Design the closing stop of a small two-finger gripper. A rod pulls the fingers shut, and this part ends its travel softly.

1. It sits round a rod of 8 mm diameter, between a fixed steel plate and a moving crosshead.
2. When the fingertips first touch, those two faces are 10.0 mm apart. The rod must then travel another 0.5 mm before it is stopped.
3. The rod pulls with up to 190 N, 60 times a minute.
4. The fixed plate has a 12.2 mm hole round the rod. The crosshead is 20 mm high.
5. Four screw heads leave a clear circle of 24 mm round the rod.
6. The last 4.5 mm of the rod has spanner flats. A fitter must be able to reach them with the rod out.
7. The hall is dry and dusty. We need 1,000 a year.

The length follows from the gap: 10.0 − 0.5 = 9.5 mm. The rest is a plain ring of TPU, drilled and parted from rod, because at this volume a mould would bring nothing that a lathe doesn't.

The outside is 19 mm, which stays within the 20 mm crosshead and clears the screw heads by 2.5 mm. On the fixed plate the ring bears only outside the 12.2 mm hole. That leaves π/4 × (19² − 12.2²) = 167 mm², so 190 N presses with 1.1 MPa.

The 8.2 mm bore is loose on the rod. With the rod out, the ring slides back against the plate and bares the spanner flats. Nothing fastens it, since the plate and the crosshead keep it in place.

CAD program (build123d, mm):

```python
"""Buffer."""

from build123d import *

BUFFER_D, BUFFER_LENGTH = 19, 9.5
BUFFER_BORE = 8.2  # loose on the rod: slid back, it bares the spanner flats
ON_FOOT = (Align.CENTER, Align.CENTER, Align.MIN)

with BuildPart() as buffer:
    Cylinder(BUFFER_D / 2, BUFFER_LENGTH, align=ON_FOOT)
    Hole(BUFFER_BORE / 2)

result = buffer.part
```
